Cables cross the hull of our cart just above a running chain. Please design a cover that keeps them, and a hand reaching in, off the chain's upper run.

Measure out from the hull's inner wall and up from the ground, with y = 0 midway between the axles. The chain's middle is 52.6 from the wall, it is 14.5 wide over its plates, and its upper run reaches 221.5 up, between sprockets centred at y = ±235. A tensioner bracket below it can rise to 220 and stands 62 out. Between the wall's ribs, the lowest cable over the chain hangs at 250, and the battery's side is 93 from the wall. Ribs stand on the wall with their near faces at y = ±161.5. The wall has 5.5 holes at y = ±55, 232 up, reached from outside; a thicker plate covers the wall up to 220 within y = ±42, and up to 199 from there to y = ±110.

The only load is a leaning hand or cable, say 50 N. Sixty a year.

A light cover is enough, so I fold it from 2 mm 5052 and leave it bare. Its section is an inverted L: a roof over the chain and a skirt on the battery's side.

The roof's top is 245 up, 5 under the lowest cable, with 21.5 between its underside and the chain. The skirt's outer face is 71 from the wall, which leaves 7 to the tensioner bracket inside and 22 to the battery outside. Between the ribs the roof reaches to the wall, over a length of 304 that ends 9.5 short of each rib.

Two tabs turn down from the roof's wall edge and end at 224, above the thicker plate, so they lie flat on the wall. M5 nuts pressed into them take screws from outside. The tabs are folded first, then the skirt. The skirt stops 140 up, so the lower run stays open towards the battery; the brief asks only for the upper one.

A guard that ended at the ribs would leave 83 of the upper run bare at each end, up to the sprocket, where the chain can draw in a hand, or one of the cables that cross it at the rear. So roof and skirt run on to y = ±240, 5 past the sprockets' centres. The full section can't: the ribs, the sprockets' hubs and, at one end, the motor's chain stand in its way. Past the ribs the roof therefore stops 38 from the wall, 8 clear of the ribs and 6 of the motor's chain. A lip turns down from that edge to 210, level with the run's underside and 5 from the chain, and keeps off a hand that reaches down along the wall. The skirt is cut out round each hub, with 7 to spare.

The lips are folded with the tabs, and a goose-neck punch clears them at the skirt's fold. With the battery out, the guard goes in 13 high, so that the lips pass over the chain, and then down to its holes.

The long ends need long tabs, from y = ±20 to ±110. The screws hold them at y = ±55, so a hand's 50 N on one end puts 50 × (240 + 55) / 110 = 134 N on the nearer tab. Even if that tab bore it alone, 70 from the wall, its fold would see 9.4 N m, or 156 MPa; 5052-H32 yields at about 190.

Two changes at the rear are asked of the designers there. The brake release's two cables cross the chain at 235 and 241, where the roof now lies. Its handle must move up 12 and its bush turn a quarter, so that they leave side by side at 250 and cross 2.5 above the roof. The isolator's lower lead passes the lip by less than 1, so its climb must end 3 nearer the wall.

The lower run and the motor's chain stay bare, so the hull may be opened only with the battery isolator off and its key out.

The part in CadQuery (millimetres):

```python
"""Chain guard.

x runs along the hull's wall, y up from the skirt's lower edge, which is 140 above the ground, and z from the skirt's outer face to the wall, at z = 71.
"""

import math
import cadquery as cq

SHEET = 2
CLINCH = {4: (5.4, 7.9, 2), 5: (6.4, 8.7, 2), 6: (8.7, 11, 4), 8: (10.5, 12.7, 5.5)}  # hole, body, height
GUARD_Y, GUARD_BOTTOM, GUARD_TOP, GUARD_W, GUARD_TAB = 152, 140, 245, 71, (20, 110, 21)
GUARD_END, GUARD_LIP, HUB_NOTCH = 240, (33, 35), (200, 70, 35)  # past the ribs: half length, width and depth at the lips, and the skirt's corner round a sprocket's hub
GUARD_SCREWS = [(-55, 232), (55, 232)]


def both_sides(*corners):
    """The corners of a symmetric outline, from those of its +x half."""
    return [*corners, *[(-c[0], *c[1:]) for c in reversed(corners)]]


def flange(plane, w, t, length):
    """A bend of inside radius t and its square leg, w wide; the plane starts at the bend's outer face, with y along the leg."""
    r, s = 2 * t, math.sqrt(0.5)
    return (
        cq.Workplane(plane)
        .threePointArc((r * s, r - r * s), (r, r))
        .lineTo(r, r + length)
        .lineTo(t, r + length)
        .lineTo(t, r)
        .threePointArc((t * s, r - t * s), (0, t))
        .close()
        .extrude(w)
    )


def wall_flange(a, b, z, length):
    """A flange from x = a to b that turns down from the roof's edge at z, with its free corners rounded."""
    plane = cq.Plane(origin=(a, GUARD_TOP - GUARD_BOTTOM, z), xDir=(0, 0, 1), normal=(1, 0, 0))
    return flange(plane, b - a, SHEET, length).faces("<Y").edges("|Z").fillet(3)


top, roof, (near, far, tab) = GUARD_TOP - GUARD_BOTTOM - 2 * SHEET, GUARD_W - 4 * SHEET, GUARD_TAB
strip, lip = GUARD_LIP[0] - 4 * SHEET, GUARD_LIP[1] - 2 * SHEET

corners = both_sides((HUB_NOTCH[0], 0, 10), HUB_NOTCH, (GUARD_END, HUB_NOTCH[1], 3), (GUARD_END, top, 0))
guard = cq.Workplane("XY").polyline([c[:2] for c in corners]).close().extrude(SHEET)
for x, y, r in corners:
    if r:
        guard = guard.edges("|Z").edges(cq.selectors.NearestToPointSelector((x, y, SHEET / 2))).fillet(r)

# clears the ribs and the motor's chain
guard = guard.union(flange(cq.Plane.named("YZ", origin=(-GUARD_END, top, 0)), 2 * GUARD_END, SHEET, strip))

# reaches the wall between the ribs
guard = guard.union(
    cq.Workplane("XZ", origin=(0, GUARD_TOP - GUARD_BOTTOM, 2 * SHEET))
    .moveTo(0, roof / 2)
    .rect(2 * GUARD_Y, roof)
    .extrude(SHEET)
    .faces(">Z")
    .edges("|Y")
    .fillet(5)
)
for a, b in ((-far, -near), (near, far)):
    guard = guard.union(wall_flange(a, b, GUARD_W - 2 * SHEET, tab - 2 * SHEET))
for a, b in ((-GUARD_END, -GUARD_Y - SHEET), (GUARD_Y + SHEET, GUARD_END)):  # lips on the chain's wall side
    guard = guard.union(wall_flange(a, b, GUARD_LIP[0] - 2 * SHEET, lip))

guard = guard.cut(
    cq.Workplane("XY", origin=(0, -GUARD_BOTTOM, GUARD_W))
    .pushPoints(GUARD_SCREWS)
    .circle(CLINCH[5][0] / 2)
    .extrude(-SHEET)
)

result = guard
```
